- Upright that holds an emergency stop button at the corner of a feeder frame.
- Datum: x = 0 on the side face of the frame's bearer, a slotted 40 x 40 profile along y; z = 0 on its axis; y = 0 at the post's middle.
- The stop box, 68 x 68, faces -y. Its centre is at z = 252, and its two M4 screws are 54 apart, one above the other.
- A 40 x 40 bar sticks out on the side away from the bearer, at y = 20, z = 0. Its M8 screw comes from the bearer and passes through the post.
- Load: a slap of 250 N on the button, toward +y.
- The frame travels and stops hard.
- Make three a year.

A slap at 252 mm tries to turn the post on the bearer's face with 63 N m. One screw would let it swing, so the post needs two, side by side. That calls for a profile of 40 x 80 mm with its long side on the bearer: its two slots lie 40 mm apart, and each screw holds against 1.6 kN.

One screw pulls on a nut in the slot at y = -20. The other is the bar's own M8 screw, which passes through an 8.2 mm hole in the post at y = 20. So the post cannot slide down even if the nut slackens.

The stop box goes on the narrow face, whose slot takes M4 nuts at any height. The post is 325 mm long: it ends 4 mm above the box and 15 mm below the bearer. Beyond one saw cut at each end and one hole, the stock 6063 profile needs no machining.

The model, in build123d:

```python
"""Feeder post. The origin is the middle of its section and length, at x = -20, z = 127.5 from the datum on the bearer, which lies toward +x.
BEARER_Z and POST_LOW are heights above the floor."""

from build123d import *

PROFILE, SLOT_W, SLOT_LIP, SLOT_DEEP, CORE_D = 40, 8.2, 4.5, 12, 6.8
CHAMBER = [(s * a, s * b) for s in (1, -1) for a, b in ((17, 7), (11, 7), (5, 13), (-5, 13), (-11, 7), (-17, 7))]  # between the cells of 40 x 80
BEARER_Z = 590
POST_L = 325
POST_LOW = 555
LEFT = (-1, 0, 0)
ACROSS = {"X": Plane.YZ, "Y": Plane.ZX, "Z": Plane.XY}
CUT = Mode.SUBTRACT
HOLE_TABLE = []  # lists every hole that is drawn


def profile_section(cells):
    """Outline and core centres of a slotted profile, one or two cells high."""
    half, mouth, cores = PROFILE / 2, SLOT_W / 2, row(PROFILE, cells)
    slot = [(-mouth, 0), (-mouth, SLOT_LIP), (-10, SLOT_LIP), (-10, 7), (-5.2, SLOT_DEEP)]
    slot += [(-a, b) for a, b in reversed(slot)]
    outline = []
    for (nx, ny), out, reach, slots in (((1, 0), half, half * cells, cores), ((0, 1), half * cells, half, [0]), ((-1, 0), half, half * cells, cores), ((0, -1), half * cells, half, [0])):
        side = [(2 - reach, 0), *[(c + a, b) for c in slots for a, b in slot], (reach - 2, 0)]
        outline += [(nx * (out - b) - ny * a, ny * (out - b) + nx * a) for a, b in side]
    return outline, [(0, c) for c in cores]


def profile(axis, length, cells=1):
    corners, cores = profile_section(cells)
    with BuildSketch(ACROSS[axis].offset(-length / 2)) as outline:
        Polygon(*corners, align=None)
        with Locations(*cores):
            Circle(CORE_D / 2, mode=CUT)
        if cells > 1:
            Polygon(*CHAMBER, align=None, mode=CUT)
    extrude(outline.sketch, length, dir=ACROSS[axis].z_dir)


def holes(d, points, way, depth, blind=False, sink=0, **how):
    """Holes from points along a way. A blind one ends in the drill's point, under a thread after three pitches of core."""
    r = d / 2
    half = [(0, 0), (sink / 2, 0), (r, sink / 2 - r)] if sink else [(0, 0), (r, 0)]
    half.append((r, depth))
    if blind and "pitch" in how:
        r = core(d, how["pitch"]) / 2
        half += [(r, depth), (r, depth + 3 * how["pitch"])]
    half.append((0, half[-1][1] + (0.6 * r if blind and not how.get("flat") else 0)))
    drill = Solid.revolve(Face(Wire.make_polygon([(a, 0, b) for a, b in half])), 360, Axis.Z)
    add([drill.moved(Plane(p, z_dir=way).location) for p in points], mode=CUT)
    HOLE_TABLE.extend(dict(d=d, at=Vector(p), way=Vector(way), depth=depth, blind=blind, sink=sink, **how) for p in points)


def core(m, pitch):
    return round(m - pitch + 0.01, 1)


def row(pitch, count):
    return [pitch * (k - (count - 1) / 2) for k in range(count)]


with BuildPart() as post:
    profile("Z", POST_L, 2)
    holes(8.2, [(PROFILE / 2 - SLOT_DEEP, PROFILE / 2, BEARER_Z - POST_LOW - POST_L / 2)], LEFT, PROFILE - 2 * SLOT_DEEP)

result = post.part
```
